Background: each corner of a warehouse robot shows its state by a glowing C, seen from the end and the side. This is the left-hand lens, used at both ends, so 4,000 a year.

Datum: the robot's centre, with x sideways, y outward from the centre, and heights from the floor.
- It is bonded flush into a 3.6 deep seat, 0.1 of it for the glue, in a curved cover: radius 532 at height 82, leaning 1 degree. A corner of radius 22 leads into the cover's side: x 415 at height 53 and y 180, leaning 2.5 degrees and closing in by 0.8 degrees toward the front. Above some 200 to 208 the skin bends inward.
- Seat: x from 241 round the corner and back to y 304, heights 89 to 217. It leaves free an inner field up to x 387, heights 112 to 192. These heights hold at the back, except that the lower edge climbs there from 89 at y 337 to 91 at y 304; toward the tips, draft widens the arms to 87 to 114 and 190 to 219. Behind, the seat is open but for a ledge 3.5 wide along its edges.
- Lamp board: 32 × 112, its outer face at y 322, centred at x 383 and height 152. Two 3.2 holes at x 394, 68 apart, take 2.9 tapping screws. The lens must carry it.
- The board's end LEDs are near heights 102 and 202. The long arms must glow too.
- It gets knocked by racks.

Polycarbonate passes light and survives knocks. The lens is a 3.5 mm piece of the cover's own skin, injection moulded, with 0.2 of gap round it.

The board sits at the corner, so the two arms of the C would stay dark. A light guide runs behind each, at heights 102 and 202. It starts in front of the end LEDs and is about 3 thick. Its depth shrinks until it runs into the skin near the tip, at about x 263 in the lower arm and x 278 in the upper, which turns the light outward on the way.

Two 6 mm posts reach back to y 322 and hold the board, with 2.4 holes for the tapping screws. Posts and guides have 0.8 radii at their roots.

The gate is at the lower tip. There the lens ends 0.8 short of its seat, so the gate's stub has room and needs no careful trimming.

CAD program (FreeCAD, mm):

```python
"""Left lens, drawn in place at the robot's front, which lies toward -y: the brief's y outward is -y here."""

from math import cos, hypot, radians, sin, sqrt, tan

import FreeCAD as App
import Part
from FreeCAD import Vector


def polar(r, angle, centre=(0, 0)):
    return (centre[0] + r * cos(radians(angle)), centre[1] + r * sin(radians(angle)))


def slope(angle):
    return tan(radians(angle))


SIDES = (1, -1)  # left, right
HALF_WIDTH = 415
BAND_TOP = 82
WALL = 3.5
RIB_ROOT_R = 0.8
CREASE_R = 3
SHUT_OFF = 4  # the lean of an edge along which the halves of a mould shut
FASCIA_R, FASCIA_LEAN, FASCIA_CORNER = 532, 1, 22
CREASE_Z = 208
SEAM_R, SEAM_Z = 503, 235
FLANK_FOOT = 53
FLANK_LEAN = 2.5
WING_ROOT_Y, WING_TAPER = 180, 0.8
BEVEL_Z, BEVEL_ARC, BEVEL_ANGLE, BEVEL_BLEND = 243, 1400, 30, 36
LAMP_TIP_X, LAMP_TIP_Y, LAMP_BACK_Y, LAMP_Z = 241, 473, 304, (89, 217)
LAMP_DRAFT, LAMP_WING = 0.6, 33  # the lamp's lower edge leans over this length of the wing
GATE_ROOM = 0.8  # the seam at a lens's tips takes the vestige of its gate
TONGUE_X, TONGUE_Z = 387, (112, 192)
LENS_GAP = 0.2
LAMP_BOSS_X, LAMP_BOSS_Y, LAMP_BOSS_PITCH = 394, 322, 68
LIGHT_PITCH, LIGHT_MOUTH, LIGHT_R, LIGHT_TIP = 100, (386, 324), 520, 29.5  # a light guide runs from the lamp board along each arm of the C
BUTTON_Z = 152

ORIGIN, UP = Vector(0, 0, 0), Vector(0, 0, 1)
XZ = App.Rotation(Vector(1, 0, 0), 90)  # normal -y
YZ = App.Rotation(Vector(1, 1, 1), 120)  # normal +x


def outline(plane, points, radii, inset=0):
    """A closed wire through counter-clockwise points, each corner with its radius, moved inward by the inset."""
    corners = []
    vectors = [Vector(x, y, 0) for x, y in points]
    for i, (p, radius) in enumerate(zip(vectors, radii)):
        u = (p - vectors[i - 1]).normalize()
        v = (vectors[(i + 1) % len(vectors)] - p).normalize()
        n1, n2 = Vector(-u.y, u.x, 0), Vector(-v.y, v.x, 0)
        centre = p + (n1 + n2) * (max(radius, inset) / (1 + n1.dot(n2)))
        r = max(radius - inset, 0)
        middle = (n1 + n2).normalize()
        corners.append([plane.multVec(centre - n * r) for n in (n1, middle, n2)] + [r])
    edges = []
    for i, (start, middle, end, r) in enumerate(corners):
        if r > 0:
            edges.append(Part.Arc(start, middle, end).toShape())
        edges.append(Part.LineSegment(end, corners[(i + 1) % len(corners)][0]).toShape())
    return Part.Wire(edges)


def tapered(plane, points, radius, height, taper):
    """A prism that narrows away from its plane."""
    radii = [radius] * len(points)
    far = plane.multiply(App.Placement(Vector(0, 0, height), App.Rotation()))
    return Part.makeLoft([outline(plane, points, radii), outline(far, points, radii, abs(height) * slope(taper))], True, True)


def flank_x(z):
    return HALF_WIDTH - (z - FLANK_FOOT) * slope(FLANK_LEAN)


def fascia_r(z):
    return FASCIA_R - (z - BAND_TOP) * slope(FASCIA_LEAN)


def flank_body(inset):
    """All that lies inside the left flank and the arched bevel above it."""
    top = App.Placement(Vector(flank_x(BEVEL_Z), 0, BEVEL_Z), App.Rotation(Vector(0, 1, 0), -FLANK_LEAN) * XZ)
    base = top.multVec(Vector(0, -BEVEL_ARC, 0))
    axis = top.Rotation.multVec(Vector(1, 0, 0))
    knee = (-inset, -inset * slope(BEVEL_ANGLE / 2))
    crest = polar(90, 90 + BEVEL_ANGLE, knee)
    points = [(-inset, -400), knee, crest, (crest[0], 300), (-1100, 300), (-1100, -400)]
    section = Part.Face(outline(top, points, [0, BEVEL_BLEND - inset, 0, 0, 0, 0]))
    return section.rotated(base, axis, -35).revolve(base, axis, 70)


def nose(inset):
    """The left front end of the skin: leaning wall, rounded corner, wing and brow."""
    body = Part.makeCone(fascia_r(10) - inset, fascia_r(270) - inset, 260, Vector(0, 0, 10))
    root = App.Placement(Vector(flank_x(0) - inset, -WING_ROOT_Y, 0), App.Rotation(UP, -WING_TAPER) * XZ)
    wing = Part.Face(outline(root, [(-400, 0), (0, 0), (-280 * slope(FLANK_LEAN), 280), (-400, 280)], [0] * 4))
    body = body.common(wing.extrude(root.Rotation.multVec(Vector(0, 0, 400)))).Solids[0]
    corner = [e for e in body.Edges if e.BoundBox.ZLength > 200 and e.CenterOfMass.y < -300 and e.CenterOfMass.x > 300]
    body = body.makeFillet(FASCIA_CORNER - inset, corner)

    run = (fascia_r(CREASE_Z) - SEAM_R) / (SEAM_Z - CREASE_Z)
    brow = SEAM_R - inset * hypot(1, run)
    body = body.common(Part.makeCone(brow + run * SEAM_Z, brow - run * 50, SEAM_Z + 50)).Solids[0]
    if inset > WALL / 2:
        crease = [e for e in body.Edges if isinstance(e.Curve, Part.Circle) and abs(e.CenterOfMass.z - CREASE_Z) < 10]
        body = body.makeFillet(CREASE_R + WALL - inset, crease)
    return body.common(flank_body(inset)).Solids[0]


def facing(y):
    """A plane for front views, so far ahead of the axle."""
    return App.Placement(Vector(0, -y, 0), XZ)


def tongue(grow, start=180):
    """The black field inside the C of the left corner lamp."""
    low, high = TONGUE_Z[0] - grow, TONGUE_Z[1] + grow
    points = [(start, low), (TONGUE_X + grow, low), (TONGUE_X + grow, high), (start, high)]
    return tapered(facing(LAMP_BACK_Y), points, 10 + grow, 220, LAMP_DRAFT)


def lamp_side_view(grow):
    back, low, high = grow - LAMP_BACK_Y - 0.5, LAMP_Z[0] - grow, LAMP_Z[1] + grow
    knee = (back - LAMP_WING, low - 4 * LAMP_WING / 300)
    points = [(back, knee[1] + LAMP_WING * slope(SHUT_OFF)), (back, high), (back - 300, high + 4), (back - 300, low - 4), knee]
    return Part.Face(outline(App.Placement(ORIGIN, YZ), points, [14 + grow, 14 + grow, 0, 0, 0]))


def lamp_field(grow):
    """The left corner lamp with the tongue that it embraces, seen from the front."""
    tip, low, high = LAMP_TIP_X - grow - 20 * slope(LAMP_DRAFT), LAMP_Z[0] - grow, LAMP_Z[1] + grow
    front_view = [(tip, low - 4), (450, low - 4), (450, high + 4), (tip + 25, high + 4), (tip, high - 13 - grow / 2)]
    field = tapered(facing(LAMP_TIP_Y + 20), front_view, 5 + grow, LAMP_BACK_Y - grow - LAMP_TIP_Y - 20, LAMP_DRAFT)
    return field.common(lamp_side_view(grow).extrude(Vector(460, 0, 0)))


def lamp_window(grow):
    """The C of the left corner lamp."""
    return lamp_field(grow).cut(tongue(-grow))


def on_inner_wall(edge):
    return all(abs(hypot(p.x, p.y) + WALL - fascia_r(p.z)) < 0.01 for p in edge.discretize(5))


LAMP_BOSSES = [(LAMP_BOSS_X, BUTTON_Z + side * LAMP_BOSS_PITCH / 2) for side in SIDES]


def boss_cones(r, length, taper):
    return [
        Part.makeCone(r, r - length * slope(taper), length, Vector(x, -LAMP_BOSS_Y, z), Vector(0, -1, 0))
        for x, z in LAMP_BOSSES
    ]


def light_guides():
    """Each takes the light of three LEDs at its mouth; the frosting of its back edge, denser toward the tip, is not drawn"""
    x, y = LIGHT_MOUTH[0], -LIGHT_MOUTH[1]
    knee = Vector(x - 1, -sqrt(LIGHT_R**2 - (x - 1) ** 2), 0)
    tip = Vector(*polar(FASCIA_R - WALL, LIGHT_TIP - 90), 0)
    back = Part.Arc(knee, Vector(*polar(LIGHT_R + 2, -51), 0), tip).toShape()
    rest = Part.makePolygon([tip, Vector(tip.x, -500, 0), Vector(420, -500, 0), Vector(420, y, 0), Vector(x, y, 0), knee])
    from_above = Part.Face(Part.Wire([back] + rest.Edges)).extrude(Vector(0, 0, 300))
    bend = [e for e in from_above.Edges if (e.CenterOfMass - knee - Vector(0, 0, 150)).Length < 0.01]
    from_above = from_above.makeFillet(30, bend)

    guides = []
    for z in (BUTTON_Z + side * LIGHT_PITCH / 2 for side in SIDES):
        points = [(500, z - 1.3), (534, z - 1.9), (534, z + 1.9), (500, z + 1.3)]
        profile = Part.Face(outline(facing(0), points, [0] * 4))
        ring = profile.rotated(ORIGIN, UP, -70).revolve(ORIGIN, UP, 40)
        guides += ring.common(from_above).Solids
    return guides


def make_left_lens():
    posts = boss_cones(3, 50, -0.6)  # they carry the lamp board
    core = nose(WALL / 2)
    ribs = []
    for rib in posts + light_guides():
        ribs += rib.common(core).Solids

    gate = Vector(LAMP_TIP_X + GATE_ROOM, -LAMP_TIP_Y, 0)
    room = Part.makeBox(300, 400, 300, gate - Vector(0, 100, 0)).rotated(gate, UP, -LAMP_DRAFT)
    lens = nose(0).common(lamp_window(-LENS_GAP)).common(room).cut(nose(WALL))
    lens = lens.fuse(ribs).Solids[0]

    roots = []
    for e in lens.Edges:
        if on_inner_wall(e):
            arc = isinstance(e.Curve, Part.Circle) and abs(abs(e.CenterOfMass.z - BUTTON_Z) - LIGHT_PITCH / 2) < 2
            if arc or len(e.Vertexes) == 1:
                roots.append(e)
    lens = lens.makeFillet(RIB_ROOT_R, roots)
    return lens.cut(boss_cones(1.2, 10, 0.6))


result = make_left_lens()
Part.show(result)
```
